Needed: the fixed guide of a sprung suction cup holder, clamped in a robot's bracket. Heights are from the face on which the spring presses, upward.

- Bracket: 3 to 9 mm thick, hole 12.2 to 12.5 mm, clamped from above by an M12 × 1 nut 3.5 mm thick.
- Stem: hexagon 6 mm across flats, sliding and kept from turning. Its head, 7.9 mm across and 6.2 mm high, hangs with its underside at 10 mm and carries 100 N.
- A washer 8 mm across sits on the head and must not touch the bushing.
- Spring: 8.4 mm inside, 9.5 mm outside, closed at 5 mm. It stands round a block's 8 mm collar, 4 mm high, whose top is 13 mm below the datum at rest.
- Travel: at least 8 mm, ending metal to metal before the coils close.
- 20,000 a year.

The bushing is turned from 16 mm hexagon brass bar, so the clamping flange has spanner flats from the start. The flange is 2.5 mm thick. Above it the M12 × 1 thread runs to 16 mm. With a 9 mm bracket the nut ends at 15 mm, just below the end chamfer. The top also stays 0.2 mm below the top of the stem's head, clear of the washer.

The hexagonal bore is broached right through at 6.1 mm, which gives the stem 0.1 mm of play. An 8 mm counterbore, 6 mm deep, puts its floor at 10 mm for the head. About 1.4 mm of wall remains under the thread's root.

A hub 8 mm across and 2.7 mm long hangs below the flange. It centres the spring, lengthens the guide, and meets the collar after 13 − 2.7 = 10.3 mm. The spring is then 6.7 mm long, so its coils are still open.

The part in build123d (millimetres):

```python
"""Top bushing: guides the stem's hexagon, and is counterbored for its head."""

import math
from build123d import *

M12 = 12
M12_CHAMFER = 0.7
SEAT_D = 8  # the block's collar, and the hub that meets it
SEAT_EDGE = 0.2
EDGE = 0.3
ROD_AF = 6  # the size of drawn hexagon bar
HEAD_BORE_D = 8  # the top stem's head runs in this counterbore of its bushing, and hangs on its floor
HEAD_BORE_L = 6
BUSH_L = 16
FLANGE_AF = 16
FLANGE_H = 2.5
FLANGE_FACE_D = 17.4
RELIEF_D = 10.5
RELIEF_L = 2.5
HUB_H = 2.7  # under the flange: centres the spring, and meets the collar before the coils close
GUIDE_PLAY = 0.1  # given to the broach, so that the stems keep the bar's size
GUIDE_AF = ROD_AF + GUIDE_PLAY
GUIDE_SINK_D = 6.7  # lead-in for the stem
GUIDE_CLOCK = 15  # the bore's hexagon against the flange's


def turned(outline):
    """The half section between the axis and these (diameter, z) corners."""
    with BuildSketch(Plane.XZ, mode=Mode.PRIVATE) as section:
        Polygon((0, outline[0][1]), *[(d / 2, z) for d, z in outline], (0, outline[-1][1]), align=None)
    return section.sketch


def hexagon(across_flats, z=0, turn=0):
    """A hexagon at height z, with two flats square to y before it is turned."""
    with BuildSketch(Plane.XY.offset(z), mode=Mode.PRIVATE) as section:
        RegularPolygon(across_flats / 2, 6, major_radius=False, rotation=turn)
    return section.sketch


def corners_off(across_flats, height, face_d, angle=45):
    """Outline that chamfers a hexagon's corners, down to face_d at both ends."""
    clear_d = 1.2 * across_flats
    rise = (clear_d - face_d) / 2 * math.tan(math.radians(angle))
    return [(face_d, 0), (clear_d, rise), (clear_d, height - rise), (face_d, height)]


def underside(z):
    """Where a hole enters from below."""
    return Plane((0, 0, z), z_dir=(0, 0, -1))


def hub_outline():
    """From the hub's end up to the flange."""
    return [(SEAT_D - 2 * SEAT_EDGE, -HUB_H), (SEAT_D, SEAT_EDGE - HUB_H), (SEAT_D, 0)]


def flange_outline():
    return corners_off(FLANGE_AF, FLANGE_H, FLANGE_FACE_D, 30)


def bushing_outline():
    """From the flange's top up to the thread's end."""
    start = FLANGE_H + RELIEF_L
    return [(RELIEF_D, FLANGE_H), (RELIEF_D, start - (M12 - RELIEF_D) / 2), (M12, start), (M12, BUSH_L - M12_CHAMFER), (M12 - 2 * M12_CHAMFER, BUSH_L)]


def bushing_blank():
    """The lower hexagon is the bushing's own flange, on z = 0; the bracket is clamped between it and the nut."""
    with BuildPart(mode=Mode.PRIVATE) as bushing:
        extrude(hexagon(FLANGE_AF, -HUB_H), amount=HUB_H + BUSH_L)
        revolve(turned([*hub_outline(), *flange_outline(), *bushing_outline()]), axis=Axis.Z, mode=Mode.INTERSECT)
        with Locations(underside(-HUB_H)):
            CounterSinkHole(GUIDE_AF / 2 - EDGE, GUIDE_SINK_D / 2, HUB_H, 90)
        extrude(hexagon(GUIDE_AF, -HUB_H, GUIDE_CLOCK), amount=HUB_H + BUSH_L, mode=Mode.SUBTRACT)
    return bushing.part


def counterbore_outline():
    """The top bushing's counterbore, from its mouth down to its floor."""
    return [(HEAD_BORE_D + 2 * EDGE, BUSH_L), (HEAD_BORE_D, BUSH_L - EDGE), (HEAD_BORE_D, BUSH_L - HEAD_BORE_L)]


with BuildPart() as bushing:
    add(bushing_blank())
    revolve(turned(counterbore_outline()), axis=Axis.Z, mode=Mode.SUBTRACT)

result = bushing.part
```
